Each end of a flat 200 V coil needs a cheek to hold the winding in and to carry the coil on the robot's base plate, which makes sixteen a year. Seen along the coil, with its axis as datum, the former is 24.3 × 4.9 mm with 1 mm corners, and winding and tape build up 2.75 mm all round it; the plate's top face is 2.75 mm below the axis, with a 32 mm wide opening in which the coil hangs. An insulating floor lies 5.25 mm below the axis and a second coil 5.55 mm above it, and two 0.5 mm wires have to leave through the cheek near its upper corners.

The cheek must insulate and stay stiff when thin, so I mill it from 1 mm phenolic laminate. Several come from one small sheet.

It backs the whole taped winding, 29.8 × 10.4 mm, which leaves 0.05 mm to the floor and 0.35 mm to the coil above. An ear on each side widens it to 34.8 mm. The ears' undersides are level with the plate's top face and lap the edge of the opening by 1.4 mm, so the coil hangs at its height without a bracket. Above the ears the sides slope inwards.

The opening is 0.04 mm larger than the former all round, for glue. Two 1 mm holes, 13.5 mm out and 3.7 mm up, pass the wires. Both ends use the same piece, so one of the two has spare holes.

CAD program (CadQuery, mm):

```python
"""Chip flange. Backs the whole taped winding; its ears rest on the base plate. Origin: the coil's axis; y is up."""

import cadquery as cq

BASE_Z = 2
BASE_T = 3
DECK_Z = BASE_Z + BASE_T
CHIP_Z = 7.75
CHIP_T = 3.2
CHIP_W = 22
CHIP_PLAY = 0.15
CHIP_WALL = 0.7
CHIP_SIDE = 1
CHIP_FLANGE = 1
CHIP_WINDING = 2.6
CHIP_TAPE_T = 0.15
CHIP_EAR = 2.5
CHIP_LEAD_AT, CHIP_LEAD_HOLE_D = (13.5, 3.7), 1
GLUE_GAP = 0.04
CHIP_SLOT = (CHIP_W + 2 * CHIP_PLAY, CHIP_T + 2 * CHIP_PLAY)
CHIP_TUBE = (CHIP_SLOT[0] + 2 * CHIP_SIDE, CHIP_SLOT[1] + 2 * CHIP_WALL)


def outline(corners, thickness):
    """A plate through corners (x, y) or (x, y, fillet)."""
    plate = cq.Workplane("XY").polyline([c[:2] for c in corners]).close().extrude(thickness)
    for x, y, radius in (c for c in corners if len(c) == 3):
        corner = cq.selectors.NearestToPointSelector((x, y, thickness / 2))
        plate = plate.edges("|Z").edges(corner).fillet(radius)
    return plate


def round_the_bobbin(build):
    """The bobbin's outside, grown by build: width, height and corner radius."""
    return CHIP_TUBE[0] + 2 * build, CHIP_TUBE[1] + 2 * build, CHIP_SIDE + build


(width, height, _), deck = round_the_bobbin(CHIP_WINDING + CHIP_TAPE_T), DECK_Z - CHIP_Z
side, ear = width / 2, width / 2 + CHIP_EAR
half = [(side, -height / 2, 1), (side, deck, 0.85), (ear, deck), (ear, deck + CHIP_EAR, 1), (side, height / 2, 1)]
flange = outline(half + [(-x, *rest) for x, *rest in half[::-1]], CHIP_FLANGE)

open_w, open_h, open_r = round_the_bobbin(GLUE_GAP)
opening = (
    cq.Workplane("XY")
    .box(open_w, open_h, CHIP_FLANGE, centered=(True, True, False))
    .edges("|Z")
    .fillet(open_r)
)

result = (
    flange.cut(opening)
    .faces(">Z")
    .workplane(origin=(0, 0, 0))
    .pushPoints([(way * CHIP_LEAD_AT[0], CHIP_LEAD_AT[1]) for way in (1, -1)])
    .hole(CHIP_LEAD_HOLE_D)
)
```
